Four coils of a servo motor's phase work in parallel. This conductor joins their starts to the lead that feeds the phase.

Requirements, from the motor's axis and one reference direction:
- Coil tails, 1.5 mm bare copper and parallel to the axis: radius 73.6 mm, at −3.1° and each quarter turn from there.
- The lead, 5.5 mm², ends flat on the conductor's rear side at radius 69 mm and 6°.
- Current: 33 A continuous, 99 A for short peaks, shared equally by the coils.
- Tails of the other phases stand on the same 73.6 mm radius, every 30° between its own; stay 3 mm clear.
- Film spacers, 0.5 mm thick and 54.7 to 63 mm from the axis, part it from the next conductors. Leave at least 3 mm of surface round their edges.
- The housing wall is 79 mm from the axis.
- Surroundings up to 135 °C. 18,000 a year.

A flat ring reaches all four tails and gives the current two ways round. Pierced and blanked from 1 mm copper strip, it needs one compound die and no bending.

The ring runs from 56.2 to 60.3 mm radius, so each spacer stands out 1.5 mm at its inner edge: 1.5 + 0.5 + 1.5 = 3.5 mm of surface to the next ring. At the outer edge it stands out 2.7 mm, for tabs cross it there, and from a tab round the edge to the next ring's rim the surface is 0.5 + 2.7 = 3.2 mm. Rings of 123 mm outside diameter would leave only 0.5 + 1.5 = 2 mm, 1 mm less than required. A voltage test can't settle such a shortfall, for it doesn't show how the surface will track with dirt and age. The other two phases have this same ring. The star ring, which joins the coils' other ends and lies next to the first phase's ring, needs the 120.6 mm outside diameter too; this is asked of its designer, for at 123 mm it leaves 2 mm to this ring's tabs. The ring's section is 4.1 mm². Because the lead joins close to one tail, at most about 20 A flows one way, or 20 / 4.1 = 4.9 A/mm².

Four tabs, 4.7 mm wide, reach out to the tails. Their 1.55 mm holes slip over the wire, and each tab is then fused round its tail. The lead gets a lug 7 mm wide with a 3.2 mm hole. The lug's neck carries 33 / 7 = 4.7 A/mm². Small fillets round the tabs' roots.

CAD program (FreeCAD, mm):

```python
"""Phase link. Joins the starts of every third coil, and has a lug for the phase's lead."""

import FreeCAD as App
import Part
from FreeCAD import Vector
from math import atan2, cos, degrees, hypot, radians, sin

TEETH = 12
WIRE_D = 1.5
START_AT = (73.5, -4)
LINK_BORE, LINK_D, LINK_T, TAB_W, TAB_HOLE = 112.4, 120.6, 1, 4.7, WIRE_D + 0.05  # the rim lies 3.2 of surface from the next ring's tabs, round the spacer's edge
LUG_AT, LUG_ANGLE, LUG_W, LUG_HOLE = 69, 6, 7, 3.2


def polar(r, angle):
    return r * cos(radians(angle)), r * sin(radians(angle))


COIL_START = Vector(*START_AT, 0)


def tab_blank(r, angle, width):
    """A round-ended tab that runs out from the bore's radius to r."""
    inner, half = LINK_BORE / 2, width / 2
    a, b = Vector(inner, -half, 0), Vector(r, -half, 0)
    c, d = Vector(r, half, 0), Vector(inner, half, 0)
    outline = Part.Wire([
        Part.LineSegment(a, b).toShape(),
        Part.Arc(b, Vector(r + half, 0, 0), c).toShape(),
        Part.LineSegment(c, d).toShape(),
        Part.LineSegment(d, a).toShape(),
    ])
    tab = Part.Face(outline).extrude(Vector(0, 0, LINK_T))
    tab.rotate(Vector(0, 0, 0), Vector(0, 0, 1), angle)
    return tab


def link_plate(tabs):
    """A flat ring with round-ended tabs, each given as (radius, angle, width, hole)."""
    disc = Part.makeCylinder(LINK_D / 2, LINK_T)
    disc.rotate(Vector(0, 0, 0), Vector(0, 0, 1), tabs[0][1])  # the seam lies under a tab
    plate = disc.multiFuse([tab_blank(r, angle, width) for r, angle, width, hole in tabs]).removeSplitter()

    # upright edges where the tabs meet the rim
    corners = [
        e for e in plate.Edges
        if abs(e.CenterOfMass.z - LINK_T / 2) < 0.01
        and abs(hypot(e.CenterOfMass.x, e.CenterOfMass.y) - LINK_D / 2) < 0.01
    ]
    plate = plate.makeFillet(0.6, corners)

    plate = plate.cut(Part.makeCylinder(LINK_BORE / 2, LINK_T))
    for r, angle, width, hole in tabs:
        plate = plate.cut(Part.makeCylinder(hole / 2, LINK_T, Vector(*polar(r, angle), 0)))
    return plate


def tabs_for(tail, count):
    return [(tail.Length, degrees(atan2(tail.y, tail.x)) + 360 / count * k, TAB_W, TAB_HOLE) for k in range(count)]


PHASE_TABS = [*tabs_for(COIL_START, TEETH // 3), (LUG_AT, LUG_ANGLE, LUG_W, LUG_HOLE)]

result = link_plate(PHASE_TABS)
Part.show(result)
```
